12,000 a year of the boards that people sit on in a shower stool, six to a seat. The whole weight, 1,500 N, can land in the middle of one.

Take the middle of the board as datum. Two teak rails, 24 thick, have their inner faces 130.5 to either side. Each has a round-ended mortise 32 wide, 8 high and 26 deep at mid-thickness, with a 2 mm lead-in. The tops finish flush with the rails. Boards are set at a pitch of 63.5, and water must fall between them through gaps of 10 to 13. Two 8 mm rods cross every board, 90.5 to either side of the datum and 14 below the top. They are bent to a 3,814 radius and bedded in epoxy. Wet skin, soap and slow drying are the daily routine.

Strength with the whole weight on one board comes first. Teak 52 mm wide and 24 mm thick has 4,992 mm³, so 1,500 N in the middle of the 261 mm span gives 20 MPa. The tenons are 31.8 x 7.8 x 25 mm. With 750 N bearing at mid-tenon, their root sees about 32 MPa. Wet teak breaks at about 80 MPa. The 52 mm width leaves gaps of 11.5 mm.

The rod holes are 8.3 mm. Over one board the rod curves less than 0.1 mm, so a straight hole takes it and every board is drilled alike. About 5.8 mm of wood remains below each hole and 9.8 mm above it.

Moulded strip is crosscut, tenoned lying flat on a router and cross-drilled. The long edges are eased to 1 mm for the skin, and the tenon roots have a 2 mm fillet that fits the lead-in.

CAD program (CadQuery, mm):

```python
"""Slat."""

import cadquery as cq

SEAT_D = 345
SEAT_T = 24
RAIL_W = 42
SLAT_W = 52
EASE_R = 1
SEAT_TENON = (32, 8, 25)  # wide, thick, long
ROD_DROP = 14
ROD_INSET = 40
ROD_HOLE = 8.3
PLAY = 0.2
ROOT_R = 2
SLAT_L = SEAT_D - 2 * RAIL_W
ROD_Y = SLAT_L / 2 - ROD_INSET
ROD_Z = SEAT_T / 2 - ROD_DROP

wide, thick, long = SEAT_TENON

# One bar through the slat makes the tenons at both ends
tenons = (
    cq.Workplane("XZ")
    .slot2D(wide - PLAY, thick - PLAY)
    .extrude(SLAT_L / 2 + long, both=True)
)

# Edges where the tenons meet their shoulders
roots = cq.selectors.BoxSelector(
    (-wide / 2, -SLAT_L / 2 - 1, -thick / 2),
    (wide / 2, SLAT_L / 2 + 1, thick / 2),
)

rod_holes = (
    cq.Workplane("YZ")
    .pushPoints([(-ROD_Y, ROD_Z), (ROD_Y, ROD_Z)])
    .circle(ROD_HOLE / 2)
    .extrude(SLAT_W, both=True)
)

slat = (
    cq.Workplane("XY")
    .box(SLAT_W, SLAT_L, SEAT_T)
    .edges("|Y")
    .fillet(EASE_R)
    .union(tenons)
    .edges(roots)
    .fillet(ROOT_R)
    .cut(rod_holes)
)

result = slat
```
